Four legs, 600 a year, carry a 26.2 kg spray drone, each leaning outward 8° from a socket under the body to a fitting on a skid. The upper socket is 18.05 mm in the bore and 30 deep, the lower one 18.3 and 24 deep, and their floors are 413.8 mm apart; 4.2 mm cross holes pass through them 18 and 13 mm from those floors, at right angles to each other, and a rail fitting with an 18.05 mm bore slides on between. In a 3 g landing two legs may take it all: 385 N each, acting 56 mm outboard of the upper socket's mouth, on ground wet with pesticide.

Bending at the upper socket decides the wall. 385 N × 56 mm is 21.6 N m; an 18 x 1 mm tube has a section modulus of 215 mm³, so it sees 100 MPa, against about 275 MPa yield for 6061-T6. That margin suits a part that will meet worse landings now and then, and the leg weighs only 60 g.

I saw it from stock tube, 413.76 mm long, so that both ends stand on their socket floors and the bolts don't carry the landing. The outside stays plain for the rail fitting to slide along. Two 4.2 mm holes, drilled in a jig that keeps them square to each other, take M4 cross bolts. The upper hole lies 12 mm inside its socket, away from the mouth where bending is greatest. The tube is left bare, so it needs rinsing after spraying.

The model, in build123d:

```python
"""Leg."""

import math
from build123d import *

ARM_Z = 470
PLATE_T = 1.5
PLATE_GAP = 38
FLOOR_Z = ARM_Z - PLATE_GAP / 2
BELLY_Z = FLOOR_Z - PLATE_T
LEG_D, LEG_WALL = 18, 1
LEG_LEAN = 8
FOAM_D = 32
SKID_Z = FOAM_D / 2
LEG_SOCKET_FLOOR = 8
LEG_SOCKET_BOLT = 26
TEE_FLOOR = 16
TEE_BOLT = 29
LEG_HOLE = 4.2
LEAN = math.radians(LEG_LEAN)
LEG_L = round((BELLY_Z - SKID_Z) / math.cos(LEAN) - LEG_SOCKET_FLOOR - TEE_FLOOR, 2)
LEG_TOP_HOLE, TEE_HOLE_AT = LEG_SOCKET_BOLT - LEG_SOCKET_FLOOR, TEE_BOLT - TEE_FLOOR
Y = Vector(0, 1, 0)
Z = Vector(0, 0, 1)
ON_FLOOR = (Align.CENTER, Align.CENTER, Align.MIN)


def facing(at, way):
    """A place whose z points along way."""
    return Plane(origin=at, z_dir=way).location


def rod(at, way, d, length, mode=Mode.ADD):
    with Locations(facing(at, way)):
        Cylinder(d / 2, length, align=ON_FLOOR, mode=mode)


def hole(at, way, d, depth, lead_in=0):
    rod(at, way, d, depth, Mode.SUBTRACT)
    if lead_in:
        with Locations(facing(at, way)):
            Cone(d / 2 + lead_in, d / 2, lead_in, align=ON_FLOOR, mode=Mode.SUBTRACT)


def tube(d, wall, length, cross_holes=(), cross_d=0):
    """A length of tube along x, drilled through along y."""
    with BuildPart() as piece:
        with BuildSketch(Plane.YZ):
            Circle(d / 2)
            Circle(d / 2 - wall, mode=Mode.SUBTRACT)
        extrude(amount=length)
        for x in cross_holes:
            hole((x, -d / 2, 0), Y, cross_d, d)
    return piece.part


with BuildPart() as leg:
    add(tube(LEG_D, LEG_WALL, LEG_L, [LEG_L - TEE_HOLE_AT], LEG_HOLE))
    hole((LEG_TOP_HOLE, 0, -LEG_D / 2), Z, LEG_HOLE, LEG_D)

result = leg.part
```
